Two of these carry the charging current, 8 A at 29.4 V, from a dock into a robot mower. The datum is the underside of the mower's plastic floor, which is 3 mm thick. The dock's upward-sprung plates touch the part 62 mm below it and slide across its end as the mower drives in. The two parts stand 30 mm apart between centres and must not touch each other. Each passes through a 5.1 mm hole with a recess below, 8.6 mm across and 1.15 mm deep, for an O-ring of 5 × 1.5 mm. Inside, it must take a ring terminal for M5, 0.8 mm thick, and the floor must not be squeezed by the terminal's nut. Wet grass and hosing are normal. Yearly need: 6,000.

Wet grass and a sliding contact call for a metal that needs no plating, so I turn it from 303 stainless bar and passivate it. Steel conducts poorly, but the pin is thick: pin and stud together have about 0.7 mΩ, which at 8 A makes 0.05 W.

The pin is 12 mm in diameter and ends 62 mm below the floor. A 2.5 mm chamfer lets the dock's plates ride onto its end. A flange of 17 × 4 mm bears on the floor and closes the O-ring's recess, squeezing the ring from 1.5 to 1.15 mm. Between the two flanges 13 mm remain.

The M5 stud is 14 mm long. It holds a thin nut that clamps the floor, then the terminal, then a lock nut: 3 + 2.5 + 0.8 + 6.2 = 12.5 mm. The terminal is thus clamped between metal faces, and creeping plastic can't loosen it.

The part in build123d (millimetres):

```python
"""Charging contact."""

import math
from build123d import *

CONTACT_D = 17
CONTACT_PIN = 12
CONTACT_L = 62
CONTACT_STUD = 14


def rounded(corners):
    """A face in XY through corners (x, y) or (x, y, radius)."""
    ends, edges = [], []
    for a, b, c in zip(corners[-1:] + corners, corners, corners[1:] + corners[:1]):
        p, radius = Vector(b[0], b[1]), b[2] if len(b) > 2 else 0
        u, v = (Vector(a[0], a[1]) - p).normalized(), (Vector(c[0], c[1]) - p).normalized()
        half = math.radians(u.get_angle(v)) / 2
        ends.append((p + u * (radius / math.tan(half)), p + (u + v).normalized() * (radius / math.sin(half) - radius), p + v * (radius / math.tan(half))) if radius else (p,))
    for here, there in zip(ends, ends[1:] + ends[:1]):
        edges += [Edge.make_three_point_arc(*here)] if len(here) > 1 else []
        edges.append(Edge.make_line(here[-1], there[0]))
    return Face(Wire(edges))


def section(profile):
    """The face that a profile of (radius, z) revolves from."""
    return Plane.XZ * rounded(profile)


CONTACT_BODY = [(CONTACT_PIN / 2 - 2.5, -CONTACT_L), (CONTACT_PIN / 2, 2.5 - CONTACT_L), (CONTACT_PIN / 2, -4), (CONTACT_D / 2, -4), (CONTACT_D / 2, 0)]
CONTACT_THREAD = [(2.5, 0), (2.5, CONTACT_STUD - 0.6), (1.9, CONTACT_STUD)]

with BuildPart() as contact:
    revolve(section([(0, -CONTACT_L), *CONTACT_BODY, *CONTACT_THREAD, (0, CONTACT_STUD)]), Axis.Z)

result = contact.part
```
